- Job: the common earth point of an outdoor transformer station. It joins the site's earth conductor to the tank, the LV board, the HV cubicle and the steel base.
- Datum: the floor, midway between two steel bosses.
- Bosses: at x = ±150 mm, 30 mm across, tops 25 mm above the floor, each tapped M10 from above.
- Four conductors of up to 120 mm² end in ring lugs for M10, each up to 40 mm wide. Three leave toward the back. The site's conductor rises through a floor hole at x = 30, y = −65 mm.
- Lugs are fitted from above; no spanner reaches underneath.
- Damp, unheated room; joints stay untouched for years.
- 300 a year.

Four lugs must sit between two bosses 300 mm apart, so I space six holes at 60 mm. This leaves 20 mm between lugs 40 mm wide, and puts one hole at x = 30, in line with the site's conductor.

The bar is ETP copper, 340 × 40 × 6 mm, sawn from flat stock, drilled and tapped. No shaping is needed, because the bosses already lift it clear of the floor.

The two end holes are 11 mm, to clear the bolts into the bosses. The middle four are tapped M10, since nobody can hold a nut below. At a tapped hole, (40 − 10) × 6 = 180 mm² of copper remains, half as much again as the largest conductor. The thread is only 6 mm long, so bolts need a controlled torque.

The model, in OpenSCAD:

```openscad
// Main earth bar. The origin is the middle of its underside, 25 mm above the datum on the floor.

$fn = 96;

eps = 0.1;

CLEAR_10 = 11;
EARTH_BAR_W = 40;
EARTH_BAR_T = 6;
EARTH_BAR_HOLES = row(6, 60);

function row(count, pitch, middle = 0) =
    [for (k = [0 : count - 1]) middle + (k - (count - 1) / 2) * pitch];

module holes(d, xs) {
    for (x = xs)
        translate([x, 0, -eps])
            cylinder(d = d, h = EARTH_BAR_T + 2 * eps);
}

module bar() {
    difference() {
        translate([EARTH_BAR_HOLES[0] - 20, -EARTH_BAR_W / 2, 0])
            cube([EARTH_BAR_HOLES[5] - EARTH_BAR_HOLES[0] + 40, EARTH_BAR_W, EARTH_BAR_T]);
        holes(CLEAR_10, [EARTH_BAR_HOLES[0], EARTH_BAR_HOLES[5]]);
        holes(10, [for (k = [1 : 4]) EARTH_BAR_HOLES[k]]);
    }
}

bar();
```
